In the short fingers of a prosthetic hand, a link makes the middle joint bend along with the knuckle. There are two per hand, so 24 a year.

It joins two hardened pins of 2.008 mm, 21.05 mm apart, and must turn freely on both. It runs in slots 2.7 mm wide. A hard grip pulls on it with up to 300 N. Put the datum on the knuckle-end pin, with x toward the other pin. When the fist is closed, a round hub of 6.3 mm comes to lie in the same slot, with its centre at x = 3.6 and 4.1 mm to one side. The link must not touch it. Any play at the pins shows as a loose fingertip.

This is a flat tension bar, so I cut it by laser from 2 mm stainless 304, which leaves 0.7 mm of side play in the slot. Laser-cut holes are too rough for pins. Both eyes are drilled and reamed to 2.04 mm in one jig, which also fixes their distance.

The eyes are 4.2 mm across. Their two sides make 4.3 mm² of steel, and 300 N gives 70 MPa there. The bar between them is 2.5 mm wide.

The closed fist asks for one more cut: a round bite of 6.6 mm about the hub's centre, for 0.15 mm of air. It leaves 2.05 mm of the bar. The pull is now slightly off the middle, so bending adds to it, and I get about 120 MPa. That is well below the yield of 304, around 200, so the bar needn't be wider.

The model, in FreeCAD:

```python
"""Short link."""

import math
import FreeCAD as App
import Part
from FreeCAD import Vector

RUN = 0.04
SHORT_FIRST = 22
LINK_T = 2
PIN_D = 2
ANCHOR = (5.2, -1.7)
CRANK = (3.6, 3.5)


def holes(shape, d, start, end, at=((0, 0),)):
    return shape.cut([Part.makeCylinder(d / 2, end - start, Vector(x, y, start)) for x, y in at])


def link_length(pin, length, crank=CRANK):
    return math.dist(pin, (length + crank[0], crank[1]))


length = link_length(ANCHOR, SHORT_FIRST)
relieved = True

bar = Part.makeBox(length, 2.5, LINK_T, Vector(0, -1.25, 0))
near_end = Part.makeCylinder(2.1, LINK_T)
far_end = near_end.rotated(Vector(0, 0, 0), Vector(0, 0, 1), 180).translated(Vector(length, 0, 0))
link = bar.multiFuse([near_end, far_end]).removeSplitter()

# the upright edges where the bar meets the round ends
corners = [
    e for e in link.Edges
    if abs(e.CenterOfMass.z - LINK_T / 2) < 1e-4 and abs(e.CenterOfMass.y) > 1
]
link = link.makeFillet(1, corners)

link = holes(link, PIN_D + RUN, 0, LINK_T, [(0, 0), (length, 0)])
if relieved:
    link = holes(link, 6.6, 0, LINK_T, [(3.6, 4.1)])  # passes the drive lever's hub in the fist

result = link
Part.show(result)
```
